- This wheel takes the drive from a servo motor's pinion to the long shaft that turns a welding robot's tool flange.
- Datum: rear end of the wheel, against a ball bearing's inner ring of 18.4 outside. Distances run forwards along the shaft.
- Shaft: 12 mm, with a 4 × 4 × 20 key from 0.5 to 20.5. A circlip closes the seat at 21.
- Pinion: 30 teeth, module 2, 20° pressure angle, face from 2 to 18, axis 72 mm away. The wheel turns 1.4 times slower. Backlash 0.1.
- A neighbouring pinion's 30 mm hub also stands 72 mm from the axis.
- Next along the shaft, a tube's end starts at 24.
- Torque 13.3 N m at peak; 2,700 rpm; in grease.
- 80 a year.

Ratio and centre distance settle the teeth: 42 of module 2, with a tip diameter of 88. That passes the neighbouring hub with 13 mm to spare.

The teeth are 14 wide, from 3 to 17, so the pinion overlaps them by 1 mm at each side and small axial errors cost no contact. Tooth force is only 13.3 / 0.042 = 317 N. Wear over long running matters more than strength, so the wheel is 16MnCr5: turned, broached, hobbed, case-hardened and ground.

The key needs more length than the teeth do. Short hubs on both sides bring the bore to 21 mm and cover the whole key, which then bears 92 MPa at peak. The rear hub is 19 mm across, so it presses on the bearing's inner ring and stays off the outer one. The front hub is 22 and gives the circlip a square face.

The model, in CadQuery:

```python
"""J6 gear, with the shaft along z. Its rear end, the brief's datum, lies at z = 100, and forwards is +z."""

import math
import cadquery as cq


def polar(radius, angle):
    return radius * math.cos(math.radians(angle)), radius * math.sin(math.radians(angle))


KEY_WIDTH, KEY_DEPTH = 4, 1.8  # DIN 6885: width, depth in hub
EDGE = 0.5  # chamfer on turned corners
MODULE = 2  # of the wheel and its pinion
COUNT = 42
BACKLASH = 0.1  # backlash: of the mesh, half off each gear
GEAR_CASE_X = 100
TEETH_START, TEETH_END = 103, 117
J6_HUB_END = 121
BORE = 12
TIP_D = MODULE * (COUNT + 2)


def tooth_gap(count, module, backlash):
    """The gap between two 20 degree involute teeth, on the plane's x axis."""
    pitch_r, pressure = module * count / 2, math.radians(20)
    base_r, root_r, out_r = pitch_r * math.cos(pressure), pitch_r - 1.25 * module, pitch_r + 1.15 * module

    def involute(r):
        return math.tan(math.acos(base_r / r)) - math.acos(base_r / r)

    def flank(r, hand):
        half_gap = math.pi / 2 / count + backlash / 4 / pitch_r + involute(r) - involute(pitch_r)
        return polar(r, hand * math.degrees(half_gap))

    return (
        cq.Workplane("XY", origin=(0, 0, TEETH_START))
        .moveTo(*flank(root_r, -1))
        .threePointArc(flank((root_r + pitch_r) / 2, -1), flank(pitch_r, -1))
        .threePointArc(flank((pitch_r + out_r) / 2, -1), flank(out_r, -1))
        .threePointArc((out_r, 0), flank(out_r, 1))
        .threePointArc(flank((pitch_r + out_r) / 2, 1), flank(pitch_r, 1))
        .threePointArc(flank((root_r + pitch_r) / 2, 1), flank(root_r, 1))
        .threePointArc((root_r, 0), flank(root_r, -1))
        .close()
        .extrude(TEETH_END - TEETH_START)
    )


blank = (
    cq.Workplane("XY", origin=(0, 0, GEAR_CASE_X))
    .circle(19 / 2)
    .extrude(TEETH_START - GEAR_CASE_X)
    .faces(">Z")
    .workplane()
    .circle(TIP_D / 2)
    .extrude(TEETH_END - TEETH_START)
    .faces(">Z")
    .workplane()
    .circle(22 / 2)
    .extrude(J6_HUB_END - TEETH_END)
    .faces(">Z")
    .workplane()
    .hole(BORE)
)
blank = blank.faces("<Z or >Z").edges().chamfer(EDGE)
blank = blank.edges(cq.selectors.RadiusNthSelector(-1)).chamfer(EDGE)

# a tooth points along x
gap = tooth_gap(COUNT, MODULE, BACKLASH)
gaps = [gap.rotate((0, 0, 0), (0, 0, 1), 360 * (k + 0.5) / COUNT).val() for k in range(COUNT)]

keyway = cq.Workplane("XY", origin=(0, 0, GEAR_CASE_X)).box(
    BORE / 2 + KEY_DEPTH, KEY_WIDTH, J6_HUB_END - GEAR_CASE_X, centered=(False, True, False)
)

result = blank.cut(cq.Workplane(obj=cq.Compound.makeCompound(gaps))).cut(keyway)
```
